Quick-release plate for a drone's camera. It slides onto four fixed studs and carries the camera below on soft mounts. Origin on the camera's pan axis, x sideways, y aft, mm.

- Studs: (±32,32) and (±26,-32). Each has a 5 mm neck, 2.15 mm high, between a 10 mm shoulder above and a 9 mm head below. The plate goes up over the heads and then slides aft.
- Lock: an M3 thumb screw from below at (68,0), into a fixed pillar level with the shoulders.
- Soft mounts: four, 10 mm across, M3 screws from above, at (±38,0) and (0,±38).
- The camera's leads loop up through the middle and need 45 mm.
- A cover stands round it: x within ±77, y from -77 to 71. It comes off before the thumb screw is turned, and goes on last.
- Two cable plugs hang down past the plate's rear edge: 17 mm across at (16,59) and 13 mm across at (-16,59). So the plate must end short of y = 50.5 there.

The load is 50 N downward. It is handled outdoors. One per aircraft, 80 a year.

Flat sheet does the whole job: 2 mm 6061, cut by laser, tumbled so its edges are safe to handle, then anodised. The 2 mm fits the studs' 2.15 mm necks with a little play.

Each keyhole has a 9.6 mm entry for the 9 mm head and a 5.3 mm slot for the neck, with 8 mm of slide between them. The entries lie aft of the slots' resting ends, so the plate moves aft into place. The studs' two rows differ in width, so the plate can't go on back to front.

The body is 88 × 96 mm with 10 mm corners, which leaves 3.2 mm of metal behind the rear entries. A 12 mm wide tab reaches out to the thumb screw, where fingers can get at it.

A 50 mm hole passes the leads. The narrowest strip beside it keeps 15.6 mm of metal at a soft mount's screw hole. There 12.5 N, midway between two studs, bends it at about 19 MPa.

The model, in CadQuery:

```python
"""Payload plate. Quick release: four keyholes slide onto the studs, and a thumb screw through the tab locks them."""

import cadquery as cq

CLEAR = {2: 2.4, 2.5: 2.9, 3: 3.4, 4: 4.5, 6: 6.6}  # ISO 273 medium
SHEET = 2
EAR_D = 12
STUDS = [(32, 32), (-32, 32), (26, -32), (-26, -32)]  # the plate fits one way only
STUD_NECK_D = 5
STUD_HEAD_D = 9
KEYHOLE_SLIDE = 8
PAYLOAD_SIZE, PAYLOAD_R, PAYLOAD_HOLE_D, LOCK_X, DAMPER_R = (88, 96), 10, 50, 68, 38


def moved(points, x, y):
    return [(u + x, v + y) for u, v in points]


plate = (
    cq.Workplane("XY")
    .rect(*PAYLOAD_SIZE)
    .extrude(SHEET)
    .edges("|Z")
    .fillet(PAYLOAD_R)
    .pushPoints([(LOCK_X / 2, 0)])
    .slot2D(LOCK_X + EAR_D, EAR_D)
    .extrude(SHEET)
    .faces(">Z")
    .workplane(origin=(0, 0, 0))
    .pushPoints(moved(STUDS, 0, KEYHOLE_SLIDE / 2))
    .slot2D(KEYHOLE_SLIDE + STUD_NECK_D + 0.3, STUD_NECK_D + 0.3, 90)
    .cutThruAll()
    .pushPoints(moved(STUDS, 0, KEYHOLE_SLIDE))
    .hole(STUD_HEAD_D + 0.6)
    .polarArray(DAMPER_R, 0, 360, 4)
    .hole(CLEAR[3])
    .pushPoints([(LOCK_X, 0)])
    .hole(CLEAR[3])
    .pushPoints([(0, 0)])
    .hole(PAYLOAD_HOLE_D)
)

result = plate
```
